A small sheet-metal box on a patrol robot's deck holds a sealed network router, and its lid must keep rain out; this part goes between them. The box measures 71 x 164 mm outside with 1.9 mm walls, and its rim ends 2.5 mm below the lid's underside. The lid has lips 14 mm deep outside the two short walls; between their bends its underside is flat for 161 mm. Along its middle runs an open slot 2 mm wide and 61 mm long. The lid slides on from the front, held 3 mm high so that nothing under it drags on the rim, is then lowered and screwed through its lips, and comes off the same way now and then for service. One per robot makes 50 a year.

The slot in the lid rules out a frame-shaped gasket, which would leave it open. A full sheet under the whole lid closes slot and rim together, and is easier to stick on straight.

It is closed-cell EPDM foam, which takes up no water, laser-cut to 71 x 160.2 mm with 2 mm corners, so no cutting die is needed. At 4 mm thick it is pressed to 2.5 mm on the front and rear walls: 1.5 mm of squeeze, enough to follow folded sheet.

The width keeps it on the lid's flat part, clear of the bends. It also equals the box's inside width, so at the two short walls the foam sits between them and not on their edges. There it closes only by touching their inner faces, and the lid's lips do the rest. That keeps off rain, not a jet, which is acceptable over a sealed router.

CAD program (FreeCAD, mm):

```python
"""Lid gasket. Stuck under the whole lid: it closes the lid's seam and the box's rim."""

import FreeCAD as App
import Part
from FreeCAD import Vector

SKIN = 1.9
BAR_X = -133
BOX_X0 = -204
BOX_Y = 82
BOX_TOP = 727
LID_GASKET_T = 4

BOX_RIM = BOX_TOP - SKIN

half = BOX_Y - SKIN
gasket = Part.makeBox(BAR_X - BOX_X0, 2 * half, LID_GASKET_T,
                      Vector(BOX_X0, -half, BOX_RIM - LID_GASKET_T))
corners = [e for e in gasket.Edges if abs(e.Length - LID_GASKET_T) < 1e-6]
gasket = gasket.makeFillet(2, corners)

result = gasket
Part.show(result)
```
